A 60 mm mecanum wheel has eight free-turning rollers round a hub, and this part holds one end of every roller. The same part, turned over, must hold the other ends.

Origin: wheel centre, z along the wheel axis. The hub's end face is at z 13.75, with a 15.3 mm spigot 1.2 mm high and three M2.5 screws on a 23 mm circle, the first at 0°. The first roller's axle ends at (24, −10.43, 10.43), square to an axis that runs at 45° through (24, 0, 0). The others follow every 45°. Axle ends are 3 mm across and tapped M2. Rollers are 12 mm across at the middle.

Stay inside the 60 mm circle, and inboard of z 16. A wheel carries 31 N, at times all on one roller end, and driving pushes 14 N along a roller's axle. Hard indoor floors; 8,000 a year.

Eight slanted seats at exactly 45° suggest bent sheet: each axle end gets a tab folded 45° inward, square to its roller. At 8,000 a year a progressive die pays. 5052-H32 in 1.5 mm takes a bend radius equal to its thickness, and doesn't need paint indoors.

The push along the axle bends a tab flatwise: 14 N × 4.1 mm over a root of 7.1 × 1.5 mm is 22 MPa, even if one tab takes it all. The wheel's load acts edgewise and gives 10 MPa. The weakest section lies further in, at the 5.5 mm neck between a bend's relief and the web's slanted edge. There the push has a lever of 7.9 mm and gives 54 MPa; the wheel's load gives 31 MPa edgewise, on 7.7 mm, and 39 MPa flatwise, on 2.6 mm. Together that is about 125 MPa; 5052-H32 yields at about 190 MPa, so the plate holds.

Each tab narrows to a rounded eye of 2.6 mm radius with a 2.1 mm hole for an M2 screw. The eye's outer corner stays 0.9 mm inside the 60 mm circle. A 1.2 mm radius relief at the inner end of each bend keeps the sheet from tearing. 

The centre hole is 15.5 mm and locates on the spigot. Three 2.7 mm holes take the hub screws.

The part in build123d (millimetres):

```python
"""Left wheel plate."""

import math
from build123d import *

rollers, roller_angle, roller_circle_r = 8, 45, 24
wheel_w, plate_t, plate_bend_r = 30.5, 1.5, 1.5
plate_bore, hub_screw_circle, hub_screw_hole, tab_hole = 15.5, 23, 2.7, 2.1
tab_outer, tab_inner, tab_tip_r, arm_corner = 25.8, 18.7, 2.6, 4.8         # radial, radial, radius, tangential
relief_at, relief_r = (17.5, 5.3), 1.2
hub_length = wheel_w - 2 * plate_t
roller_axle_length = 29.5


def at_angle(r, angle):
    return Vector(r * math.cos(math.radians(angle)), r * math.sin(math.radians(angle)))


def bearing_of(a, b):
    """Angle of the direction from a to b."""
    return math.degrees(math.atan2(b.Y - a.Y, b.X - a.X))


slant = math.radians(roller_angle)
bend_start = (roller_axle_length / 2 - hub_length / 2 * math.cos(slant)) / math.sin(slant) - plate_bend_r * math.tan(slant / 2)
tab_reach = (hub_length / 2 - roller_axle_length / 2 * math.cos(slant)) / math.sin(slant) - plate_bend_r * math.tan(slant / 2)
tab_heel = 1.2                       # the straight part of a tab after its bend
hub_screws = [at_angle(hub_screw_circle / 2, 120 * k) for k in range(3)]


def touching_point(point, centre, r, way):
    """Where a straight edge from a point runs onto a circle, on its right (1) or left (-1)."""
    point, centre = Vector(point), Vector(centre)
    return centre + at_angle(r, bearing_of(centre, point) + way * math.degrees(math.acos(r / (point - centre).length)))


def plate_web(hand):
    """The flat middle of a wheel plate, up to the start of its eight bends."""
    pitch, relief = 360 / rollers, Vector(relief_at)
    next_corner = Vector(tab_outer, arm_corner).rotate(Axis.Z, pitch)
    relief_end = touching_point(next_corner, relief, relief_r, 1)
    with BuildSketch() as web:
        with BuildLine():
            for k in range(rollers):
                at = lambda *p: Vector(*p).rotate(Axis.Z, k * pitch)
                Polyline(at(tab_outer, arm_corner), at(tab_outer, bend_start), at(tab_inner, bend_start), at(tab_inner, relief.Y))
                ThreePointArc(at(tab_inner, relief.Y), at(relief.X, relief.Y - relief_r), at(relief_end))
                Line(at(relief_end), at(next_corner))
        make_face()
        if hand < 0:
            mirror(about=Plane.XZ, mode=Mode.REPLACE)
        Circle(plate_bore / 2, mode=Mode.SUBTRACT)
        with Locations(hub_screws):
            Circle(hub_screw_hole / 2, mode=Mode.SUBTRACT)
    return web.sketch


def plate_tab():
    """One tab, from the end of its bend at y = 0 to the eye that carries a roller."""
    eye = Vector(roller_circle_r, tab_reach)
    outer, inner = touching_point((tab_outer, 0), eye, tab_tip_r, 1), touching_point((tab_inner, tab_heel), eye, tab_tip_r, -1)
    with BuildSketch() as tab:
        with BuildLine():
            Polyline(inner, (tab_inner, tab_heel), (tab_inner, 0), (tab_outer, 0), outer)
            ThreePointArc(outer, eye + (0, tab_tip_r), inner)
        make_face()
        with Locations(eye):
            Circle(tab_hole / 2, mode=Mode.SUBTRACT)
    return tab.sketch


def bent_tab(hand):
    hinge = Axis((0, bend_start, hub_length / 2 - plate_bend_r), (-1, 0, 0))
    root = Plane.XY.offset(hub_length / 2).shift_origin((0, bend_start, hub_length / 2))
    with BuildPart() as tab:
        with BuildSketch(Plane.XZ.offset(-bend_start)):
            with Locations((tab_inner, hub_length / 2)):
                Rectangle(tab_outer - tab_inner, plate_t, align=(Align.MIN, Align.MIN))
        revolve(axis=hinge, revolution_arc=roller_angle)
        extrude((root * plate_tab()).rotate(hinge, roller_angle), amount=plate_t, dir=(0, math.sin(slant), math.cos(slant)))
        if hand < 0:
            mirror(about=Plane.XZ, mode=Mode.REPLACE)
    return tab.part


hand = -1

with BuildPart() as plate:
    extrude(Pos(Z=hub_length / 2) * plate_web(hand), amount=plate_t, dir=(0, 0, 1))
    with PolarLocations(0, rollers):
        add(bent_tab(hand))

result = plate.part
```
